Two cross tubes of a tracked rover's undercarriage meet the central beam from opposite sides, and this part joins them to it: the beam is a 45 mm wide box section with 3 mm walls and 30.2 mm holes, and each tube, 25 mm outside with a recess 18 mm in diameter and 8.5 mm deep in its end, must stop 40.5 mm from the beam's centre plane. An M12 rod through each tube pulls it home, bushes and spacers on the tube need a face to run against, and each tube end may press 3.8 kN sideways in a hard landing. Either tube must come off without loosening the other; four parts are needed for the one rover.

One bar right through the beam keeps both tubes in line, while separate threads in its ends let either side come off alone. It is turned from S355, which welds well, and is welded into both walls of the beam.

The 30 mm body ends in shoulders 40.5 mm from the middle. They stand 18 mm clear of the beam, away from the welds, and reach beyond the 25 mm tube to back its bushes and spacers.

A pilot of 17.8 mm, 7.7 mm long, enters each tube's recess with 0.2 mm of play and doesn't bottom. It carries the side load, so the rod needn't: 3,800 N over the 136 mm² left round the thread is 28 MPa. The M12 threads are 25 mm deep, and solid steel remains between the two drillings.

CAD program (OpenSCAD, mm):

```openscad
// Pivot stub.

$fn = 96;

EDGE = 0.5;  // lead-in chamfer
SPINE_W = 45;
BAY_GAP = 18;
// its face backs the bushes and spacers on a pivot tube
CRUSH_D = 30;
STUB_D = 18;
STUB_L = 8;
CRUSH_HALF = SPINE_W / 2 + BAY_GAP;
AXLE_THREAD = 25;
TAP_DRILL = 10.2;

// A round piece, from the [diameter, z]s of its half section.
module turned(points) {
    rotate_extrude()
        polygon([for (p = points) [p[0] / 2, p[1]]]);
}

// [diameter, depth]s
TAPPED = [
    [0, AXLE_THREAD + 11],
    [TAP_DRILL, AXLE_THREAD + 9],
    [TAP_DRILL, AXLE_THREAD],
    [12, AXLE_THREAD],
    [12, 0]
];

// Shoulders at half to each side, a journal beyond each, and an M12 thread in each end.
module axle(d, half, journal, seat) {
    tip = half + journal - 0.3;
    end = concat(
        [for (t = TAPPED) [t[0], tip - t[1]]],
        [
            [seat - 2, tip],
            [seat, tip - 1],
            [seat, half],
            [d - 2 * EDGE, half],
            [d, half - EDGE]
        ]
    );
    turned(concat(end, [for (i = [len(end) - 1 : -1 : 0]) [end[i][0], -end[i][1]]]));
}

// Welded through the spine; each end has a pilot for a pivot tube and a thread for its tie rod.
module pivot_stub() {
    axle(CRUSH_D, CRUSH_HALF, STUB_L, STUB_D - 0.2);
}

pivot_stub();
```
